We need a short live axle that takes drive from chain sprockets inside a cart's hull to a wheel outside it. Measure from the hull's outer face, outboard positive.

- Bearings 25 x 62 x 17 sit at −17 to 0 and 28 to 45, with a loose sleeve between their inner rings.
- A 6 mm collar and two sprocket hubs of 28 each, bore 25 with 8 mm keyways, fill −17 to −79.
- A seal lip for a 35 shaft runs between 50 and 57.
- The wheel's hub, bore 25 with an 8 mm keyway, fills 59 to 93.

At peak torque one chain pulls up with 4.4 kN at −26.6 and the other pulls horizontally with 3.1 kN at −54.6; 125 N m goes on to the wheel. The wheel carries 0.53 kN at 77, and skidding adds 0.42 kN sideways at the floor, 175 below. Wet surroundings; 120 a year.

The overhung chains decide the strength. About the inner bearing's middle they bend the axle with 4.4 x 18.1 = 80 and 3.1 x 46.1 = 143 N m, together 164 N m. In a 25 mm shaft that is 164,000/1,534 = 107 MPa, or about 128 MPa together with the 125 N m of torque, comfortable for C45.

I turn it from bar and grind the seats: k6 for the bearings, j6 for sprockets and hub. A shallow run-out groove under the collar separates the two fits. The 35 land from 45 to 59 does three jobs: shoulder for the outer bearing, track for the seal and stop for the hub. I plunge-grind it to Ra 0.2 to 0.8, so no spiral marks carry water under the lip.

Inboard, an M10 thread in the end clamps the sprocket stack; the axle stops at −78, 1 short, so the washer bears on the stack. Outboard, an M16 thread holds the hub. The sprockets' keyway is long enough for one square-ended key along both hubs. Zinc plating covers the rest, with the seats and the seal's track masked, as the lip would wear through the soft zinc.

The part in build123d (millimetres):

```python
"""Stub axle."""

from build123d import *

SPROCKET_L = 28
BEARING_W = 17
SHAFT_D = 25
SEAT_D = 25.01
SPACER_L = 28
COLLAR_L = 6
INNER_BEARING = -17
OUTER_BEARING = INNER_BEARING + BEARING_W + SPACER_L
SHOULDER = OUTER_BEARING + BEARING_W
SEAL_LAND = 35
HUB_AT = 59
HUB_L = 34
NUT_THREAD, AXLE_TIP, END_BOLT, END_TAP, END_DRILL = 16, 118, 10, 22, 28
DRIVE_SPROCKET_AT = INNER_BEARING - COLLAR_L
AXLE_SPROCKET_AT = DRIVE_SPROCKET_AT - SPROCKET_L
STACK_END = AXLE_SPROCKET_AT - SPROCKET_L
AXLE_END = STACK_END + 1
KEY_W = 8
KEY_H = 7
KEY_DEPTH = 4
KEYS = {"sprocket": (AXLE_SPROCKET_AT + 0.5, 54), "hub": (HUB_AT + HUB_L / 2 - 0.5, 28)}  # middle, length
KEYWAYS = {"sprocket": (KEYS["sprocket"][0], KEYS["sprocket"][1] + KEY_W), "hub": KEYS["hub"]}  # the sprockets' key has square ends, and bears along both hubs
EDGE = 0.5  # lead-in chamfer
COARSE = {3: 0.5, 4: 0.7, 5: 0.8, 6: 1, 8: 1.25, 10: 1.5, 16: 2}
UP = (Align.CENTER, Align.CENTER, Align.MIN)


def holes(plane, spots, d, depth, travel=0, angle=0):
    """Holes from the plane along its normal; with travel they are slots."""
    with BuildSketch(plane) as sketch:
        with Locations(*spots):
            SlotCenterToCenter(travel, d, rotation=angle) if travel else Circle(d / 2)
    extrude(sketch.sketch, amount=depth, dir=plane.z_dir, mode=Mode.SUBTRACT)


def blind_thread(plane, spots, d, tapped, drilled):
    """Tapped holes from the plane along its normal, with their core holes and drill points."""
    core = tap_drill(d)
    holes(plane, spots, d, tapped)
    holes(plane, spots, core, drilled)
    with Locations(*[plane * Pos(*spot, drilled) for spot in spots]):
        Cone(core / 2, 0, 0.3 * core, align=UP, mode=Mode.SUBTRACT)


def tap_drill(d):
    return round(d - COARSE[d] + 0.01, 1)


def turned(*points, mode=Mode.ADD):
    """Revolves a section of (diameter, z) about z."""
    with BuildSketch(Plane.XZ) as section:
        Polygon(*[(d / 2, z) for d, z in points], align=None)
    revolve(section.sketch, Axis.Z, mode=mode)


THREAD_AT, RELIEF_L, RELIEF_D = HUB_AT + HUB_L - 1, 4, 13
RUN_OUT_AT, RUN_OUT_D, RUN_OUT_R = INNER_BEARING - 1, 24.5, 2  # for the grinding wheel, between the sprockets' j6 seat and the bearings' k6

c = 2 * EDGE
with BuildPart() as axle:
    turned((0, AXLE_END), (SHAFT_D - 2 * c, AXLE_END), (SHAFT_D, AXLE_END + c), (SHAFT_D, RUN_OUT_AT), (SEAT_D, RUN_OUT_AT), (SEAT_D, SHOULDER),
           (SEAL_LAND, SHOULDER), (SEAL_LAND, HUB_AT - 1.5), (SEAL_LAND - c, HUB_AT), (SHAFT_D, HUB_AT), (SHAFT_D, THREAD_AT - c), (SHAFT_D - 2 * c, THREAD_AT),
           (RELIEF_D, THREAD_AT), (RELIEF_D, THREAD_AT + RELIEF_L), (NUT_THREAD, THREAD_AT + RELIEF_L), (NUT_THREAD, AXLE_TIP - 1.5), (NUT_THREAD - 3, AXLE_TIP), (0, AXLE_TIP))
    with Locations((0, 0, RUN_OUT_AT)):
        Torus(RUN_OUT_D / 2 + RUN_OUT_R, RUN_OUT_R, mode=Mode.SUBTRACT)
    blind_thread(Plane.XY.offset(AXLE_END), [(0, 0)], END_BOLT, END_TAP, END_DRILL)
    turned((0, AXLE_END), (END_BOLT + 2, AXLE_END), (END_BOLT, AXLE_END + 1), (0, AXLE_END + 1), mode=Mode.SUBTRACT)  # countersink, also the centre
    for middle, length in KEYWAYS.values():
        holes(Plane.YZ.offset(SHAFT_D / 2 - KEY_DEPTH), [(0, middle)], KEY_W, KEY_H, travel=length - KEY_W, angle=90)

result = axle.part
```
